A 5 kg indoor robot needs 100 endless tracks a year, each running round two toothed wheels 241 mm apart. The wheels are 6 mm thick and 104 mm across the rim, with 12 teeth, 5.5 mm high and tapering from 7 to 1.5 mm, and the axles stand 59 mm above the floor; the robot's body wall is 35 mm inboard of the wheels' middle plane, and fittings above leave 64 mm over the axle. One of the two wheels slides up to 10 mm toward the other, to let the track on, and 6 mm away from it, to tighten it. The track is set to 15 N a run, sees a peak pull of 27 N, and must grip hard floors and short carpet, skid sideways in turns and keep its pitch.

With 12 teeth and a whole number of holes, 29 holes fit 241 mm: (29 - 12)/2 = 8.5 pitches of 28.35 mm between the axles.

The 7 mm between rim and floor splits into a 4 mm band and 3 mm lugs. The tooth tips then stay 1.5 mm off the floor. The holes are 11 mm, wide enough for a 6 mm wheel with side play. A width of 57 mm leaves 6.5 mm to the body wall.

Rubber alone would stretch out of pitch, so the band is cured round two layers of polyester cord, 0.8 x 19 mm. They lie on the teeth's pitch circle, each centred 17 mm from the track's middle, which leaves 2 mm of rubber at the edge as well as at the holes. Layers 21 mm wide would run right out to the track's edges, with no rubber over them, and carpet could fray the outer turns when the track skids.

It is compression moulded as a closed loop, because a splice would be its weak point. One chevron lug per pitch passes round each hole. Its flanks have 16 degrees of draft, and its top falls away over the last 4 mm at both edges.

The part in build123d (millimetres):

```python
"""Track. Endless rubber band, cured round its cords, with one hole and one chevron lug to each pitch."""

from math import cos, pi, radians, sin, tan
from build123d import *

WHEELBASE = 241
WHEEL_D = 104
TEETH = 12
TRACK_W, BAND_T, LUG_H = 57, 4, 3
TRACK_HOLES, TRACK_HOLE_D = 29, 11
RUN_PITCHES = (TRACK_HOLES - TEETH) / 2
TRACK_PITCH = WHEELBASE / RUN_PITCHES
CORD_R, CORD_T, CORD_W = TEETH * TRACK_PITCH / (2 * pi), 0.8, 19  # the cords lie on the teeth's pitch circle
CORD_COVER = 2  # rubber between the cords and the track's edges
CORD_Y = (TRACK_W - CORD_W) / 2 - CORD_COVER
LUG_T, LUG_NOSE, LUG_HEEL, LUG_NOSE_W, LUG_SHOULDER_W = 4, 9.5, -2.5, 22, 46
LUG_FALL, LUG_FALL_W, LUG_DRAFT = 2.2, 4, 16
AXLE_Z = WHEEL_D / 2 + BAND_T + LUG_H


def track_stations():
    """(x, z, angle of the outward normal) at each hole of the track, from the top of the front wheel rearward."""
    stations, step, r = [], 360 / TEETH, WHEEL_D / 2
    for k in range(TRACK_HOLES):
        side, u = (1, k) if k < TRACK_HOLES / 2 else (-1, k - TRACK_HOLES / 2)
        angle = 90 - max(u - RUN_PITCHES, 0) * step
        x = -WHEELBASE / 2 + min(u, RUN_PITCHES) * TRACK_PITCH + r * cos(radians(angle))
        stations.append((side * x, side * r * sin(radians(angle)), angle if side > 0 else angle - 180))
    return stations


def station_plane(x, z, angle):
    c, s = cos(radians(angle)), sin(radians(angle))
    return Plane((x, 0, z), x_dir=(s, 0, -c), z_dir=(c, 0, s))


def make_track_cord():
    """One layer of cord, wound endless; a track has one on each side of its row of holes"""
    with BuildPart() as cord:
        with BuildSketch(Plane.XZ):
            SlotCenterToCenter(WHEELBASE, 2 * CORD_R + CORD_T)
            SlotCenterToCenter(WHEELBASE, 2 * CORD_R - CORD_T, mode=Mode.SUBTRACT)
        extrude(amount=CORD_W / 2, both=True)
    return cord.part


edge, nose, shoulder, half = TRACK_W / 2 + 3, LUG_NOSE_W / 2, LUG_SHOULDER_W / 2, LUG_T / 2
chevron = [(LUG_NOSE + half, nose + 1), (LUG_HEEL + half, shoulder + 1), (LUG_HEEL + half, edge),
           (LUG_HEEL - half, edge), (LUG_HEEL - half, shoulder - 1), (LUG_NOSE - half, nose - 1)]
planes, cord = [station_plane(*station) for station in track_stations()], make_track_cord()
with BuildPart() as lug:  # LUG_T thick at half its height
    with BuildSketch(Plane.XY.offset(1)):
        Polygon(*[(x, -y) for x, y in reversed(chevron)], *chevron, align=None)
        offset(amount=(BAND_T + LUG_H / 2 - 1) * tan(radians(LUG_DRAFT)), kind=Kind.INTERSECTION)
    extrude(amount=BAND_T + LUG_H, taper=LUG_DRAFT)
with BuildPart() as track:
    with Locations(*planes):
        add(lug.part)
    with BuildPart(mode=Mode.INTERSECT):  # the lugs fall away toward both edges
        with BuildSketch(Plane.XZ):
            SlotCenterToCenter(WHEELBASE, 2 * AXLE_Z)
        crown = extrude(amount=TRACK_W / 2, both=True)
        for face in crown.faces().filter_by(Plane.XZ):
            chamfer(face.edges(), LUG_FALL, LUG_FALL_W, reference=face)
    with BuildSketch(Plane.XZ):
        SlotCenterToCenter(WHEELBASE, WHEEL_D + 2 * BAND_T)
        SlotCenterToCenter(WHEELBASE, WHEEL_D, mode=Mode.SUBTRACT)
    extrude(amount=TRACK_W / 2, both=True)
    with BuildSketch(*planes):
        Circle(TRACK_HOLE_D / 2)
    extrude(amount=BAND_T + 1, both=True, mode=Mode.SUBTRACT)
    with GridLocations(0, 2 * CORD_Y, 1, 2):
        add(cord, mode=Mode.SUBTRACT)

result = track.part
```
